The pad presses on top of a paper bag, so that the bag can't slide while a robot swings it. Two sit side by side on each gripper, 190 mm between centres, and one piece should fit either side: 2,000 a year.

Origin at the pad's centre; x across the pair, y along the bag.

It hangs from two vertical rods: a 20 mm stem at y = −37.5 and a 12 mm guide at y = 50, both at x = 0, ending in M5 threads. The stem pushes with 160 N.

Above the pad, bolts that hold the gripper are tightened from below. They stand at y = −21 and 41, 41 mm from the pad's centre line toward the neighbouring pad, and the driver has to get past. Two more stand midway between the pads, at y = −52.5 and 72.5, and need the driver too.

Up to 180 mm wide and 250 mm long fits. Nothing may tear the bag. Dusty and wet, with knocks from full bags.

The bag sees only the underside, so that face must be smooth. The pad is 5 mm S235, laser cut and bent, with both ends turned up. The bends have a 10 mm outer radius, so no cut edge leads at the ends, and they stiffen the plate. The other edges are tumbled, then everything is powder coated.

It is 150 mm wide, which leaves 40 mm between the two pads for the driver to reach the middle bolts, and about 195 mm long. The ends rise 23 mm above the top face.

Two M5 countersunk screws come from below into the rods. Their heads need a cone 2.85 mm deep, so in 5 mm plate they lie flush with metal left under them. Strength doesn't decide the thickness. The worst case is a bag that bears only at one end of the flat, 109 mm from a section through two driver holes, where 110 mm of width is left: 160 × 109 / (110 × 5² / 6) = 38 MPa, and S235 yields at 235. Under an even load it is about 12 MPa.

Four 20 mm holes pass the driver. Each position uses two of them. The other two are the mirror pair that lets the same pad fit either side.

The model, in CadQuery:

```python
"""Pressure pad.

As drawn, x runs along the bag from the pad's centre, y up from the top face, and z across the pad from one side, so the centre line lies at z = 75.
PAD_X, PAD_Y, GUIDE_Y, PAD_MIDDLE and TOOL_BOLTS are measured from the gripper's middle.
"""

import math
import cadquery as cq

CLEAR = {3: 3.4, 4: 4.5, 5: 5.5, 6: 6.6, 8: 9, 10: 11, 12: 13.5, 16: 17.5}
SUNK_HEAD = {5: 11.2, 6: 13.44, 10: 22.4}  # ISO 10642


def polar(r, angle, x=0, y=0):
    return (x + r * math.cos(math.radians(angle)), y + r * math.sin(math.radians(angle)))


def ring(r, count, x=0, y=0, start=None):
    """A bolt circle; its first hole stands half a pitch from the x axis unless a start is given."""
    return [polar(r, (180 / count if start is None else start) + 360 * k / count, x, y) for k in range(count)]


TOOL_BOLTS = ring(62.5, 6)

PAD_X = 95
PAD_Y = -47.5
GUIDE_Y = 40
PAD_T = 5
PAD_W = 150
PAD_L = 190
PAD_H = 23
DRIVER_HOLE = 20  # the gripper's bolts are driven from below
PAD_MIDDLE = -10
PAD_HOLES = [(y - PAD_MIDDLE, PAD_W / 2 + x - math.copysign(PAD_X, x)) for x, y in TOOL_BOLTS if round(x)]
PAD_SCREWS = [(y - PAD_MIDDLE, PAD_W / 2) for y in (PAD_Y, GUIDE_Y)]

inside = (
    cq.Workplane("XY")
    .box(PAD_L - PAD_T, PAD_H, PAD_W, centered=(True, False, False))
    .edges("|Z and <Y")
    .fillet(PAD_T)
)

result = (
    cq.Workplane("XY", origin=(0, -PAD_T, 0))
    .box(PAD_L + PAD_T, PAD_H + PAD_T, PAD_W, centered=(True, False, False))
    .edges("|Z and <Y")
    .fillet(2 * PAD_T)
    .cut(inside)
    .copyWorkplane(cq.Workplane("XZ", origin=(0, -PAD_T, 0)))
    .pushPoints(PAD_HOLES)
    .hole(DRIVER_HOLE)
    .copyWorkplane(cq.Workplane("XZ", origin=(0, -PAD_T, 0)))
    .pushPoints(PAD_SCREWS)
    .cskHole(CLEAR[5], SUNK_HEAD[5], 90)
)
```
